- Dead weight low in the base of a mobile lifting arm, to help keep it from tipping. Each should add at least 16 kg, yet stay under 25 kg so that one fitter can handle it.
- It lies on a 25 mm floor plate and is slid in sideways after the base has been welded. This plate ends 105 mm to either side of the middle. Beyond it the floor is open for 275 mm, up to an outer plate of the same thickness and level.
- Datum: middle of its bay, on top of the floor plate. Ribs stand 137 mm to either side lengthwise. Crosswise it must stay within 105 mm of the middle, since truck forks pass beyond that. The deck is 125 mm above.
- Two M12 countersunk screws come up through the floor plate, 70 mm either side of the middle, and stand 20 mm proud of it.
- The base is lifted and rolled about, so the weight must not shift.
- Dry indoor hall.
- 240 a year.

Only mass counts here, so a plain slab of S235 is enough. At 250 × 190 × 50 mm it weighs about 18.5 kg, inside the range that one person can slide in.

Its length leaves 12 mm to each rib and its width 10 mm to each fork space, so it passes down the bay without being fitted. But the gap in the floor is 275 mm wide and the slab only 190 mm, so it would tip in on the way. Stand the base on the ground and lay a 25 mm board in the gap before sliding the slab across. It takes up less than half the height, which keeps the weight low.

It is flame-cut from 50 mm plate. The cut edges can stay rough, because nothing locates on them. The corners are rounded to 15 mm, so they don't catch on the way in.

Two M12 holes are tapped from below, 140 mm apart. Their thread is 24 mm deep, so screws that stand 20 mm proud clamp before they bottom.

The part in build123d (millimetres):

```python
"""Ballast."""

from collections import namedtuple
from build123d import *

LOW = (Align.CENTER, Align.CENTER, Align.MIN)
HIGH = (Align.CENTER, Align.CENTER, Align.MAX)
UP = (0, 0, 1)
DOWN = (0, 0, -1)
PITCH = {3: 0.5, 4: 0.7, 5: 0.8, 6: 1, 8: 1.25, 10: 1.5, 12: 1.75, 16: 2, 20: 2.5, 30: 3.5}  # ISO 261 coarse
Holes = namedtuple("Holes", "points along d depth kind blind sink pitch", defaults=("drill", False, 0, 0))


def grid(xs, ys, z=0):
    return [(x, y, z) for x in xs for y in ys]


def both(v):
    return (-v, v)


def tapped(points, size, depth, along=DOWN, blind=False, pitch=0):
    return Holes(points, along, size, depth, "tap", blind, 0, pitch or PITCH[size])


BALLAST = (250, 190, 50)
BALLAST_PITCH = 140
BALLAST_TAPS = tapped(grid(both(BALLAST_PITCH / 2), [0]), 12, 24, UP, blind=True)


def seats(holes, lift=0):
    """A place at the mouth of each hole, its z pointing out of the hole."""
    out = -Vector(holes.along)
    return [Location(Plane(Vector(p) + out * lift, z_dir=out)) for p in holes.points]


def core_hole(holes):
    """Diameter and full depth of the drilled hole."""
    if holes.kind != "tap":
        return holes.d, holes.depth
    return round(holes.d - holes.pitch + 0.001, 1), holes.depth + 3 * holes.pitch * holes.blind


def drill(*tables):
    """Cuts holes in the part that is being built."""
    for holes in tables:
        d, depth = core_hole(holes)
        with Locations(*seats(holes)):
            Cylinder(holes.d / 2, holes.depth, align=HIGH, mode=Mode.SUBTRACT)
            if holes.sink:
                Cone(0, holes.sink / 2, holes.sink / 2, align=HIGH, mode=Mode.SUBTRACT)
            if holes.blind:
                Cylinder(d / 2, depth, align=HIGH, mode=Mode.SUBTRACT)
                with Locations((0, 0, -depth)):
                    Cone(0, d / 2, 0.3 * d, align=HIGH, mode=Mode.SUBTRACT)


def block(size, *holes, corner=0):
    with BuildPart() as part:
        Box(*size, align=LOW)
        if corner:
            fillet(part.edges().filter_by(Axis.Z), corner)
        drill(*holes)
    return part.part


result = block(BALLAST, BALLAST_TAPS, corner=15)
```
